Two posts hold the floor plate and the top plate of a small quadcopter apart at its tail. 4,000 posts a year.

- Distance between the plate faces: 32 mm.
- At each end an M3 screw comes through the plate on the post's axis and reaches 5.5 mm in. The lower screw is thread-locked; the upper one has a dry nylon patch and is undone at every repair.
- Someone must be able to hold the post still while a screw is turned.
- A plastic mount slides over the whole length on a 5.3 mm bore.
- Load: at most 32 N along the axis, if the two tail posts alone carried the battery in a hard pull-up.
- Used outdoors; weight matters.

The mount's 5.3 mm bore limits the outside, so I start from 5 mm bar and knurl it. The lower screw is driven before the mount goes on, and the knurl then gives fingers or pliers a grip; its crests still pass the bore. Hexagon bar that passes the same bore would be only 4.6 mm across flats and leave 0.8 mm beside the thread.

Under the top plate the mount hides the whole post, so nobody can grip it while the upper screw is turned. The thread-locked lower screw has to hold it then, and a 2 mm key in that screw's head, from under the floor plate, keeps the two from turning together. The upper screw, with only its nylon patch, must let go first, so it is tightened no harder than the lower one. If the post turns all the same, the lower lock is broken: take the lower screw out from below, undo the plate's other screws and lift the plate off with the post still on it. Then hold the post by its knurl, undo the upper screw, and put the post back with fresh thread lock on the lower one.

The M3 threads are 7 mm deep at both ends, 1.5 mm more than the screws reach, so a screw never bottoms before it clamps. The wall beside the thread is 1 mm. That ring has 12.6 mm² of section, and 32 N puts under 3 MPa on it, so 6061 aluminium is ample and lighter than steel.

The 2.5 mm tapping hole runs right through, which saves a little mass. Both ends have a 0.3 mm chamfer, so the mount starts easily and no burr lifts the plates. The post is the same from either end.

CAD program (CadQuery, mm):

```python
"""Tail standoff."""

import cadquery as cq

BOTTOM_T = 2.5
ARM_T = 6
MIDDLE_T = 2
STANDOFF_D, STANDOFF_L, STANDOFF_TAP, STANDOFF_CHAMFER = 5, 24, 7, 0.3
Z_BOTTOM = 3
Z_ARM = Z_BOTTOM + BOTTOM_T
Z_MIDDLE = Z_ARM + ARM_T
Z_DECK = Z_MIDDLE + MIDDLE_T
Z_TOP = Z_DECK + STANDOFF_L
TAIL_STANDOFF_L = Z_TOP - Z_ARM
length = TAIL_STANDOFF_L

# knurled, so that it can be held while its lower screw is turned
post = (
    cq.Workplane("XY")
    .circle(STANDOFF_D / 2)
    .extrude(length)
    .edges("%CIRCLE")
    .chamfer(STANDOFF_CHAMFER)
    # M3 at both ends
    .faces("<Z")
    .workplane()
    .hole(3, STANDOFF_TAP)
    .faces(">Z")
    .workplane()
    .hole(3, STANDOFF_TAP)
    .faces(">Z")
    .workplane()
    .hole(2.5)
)

result = post
```
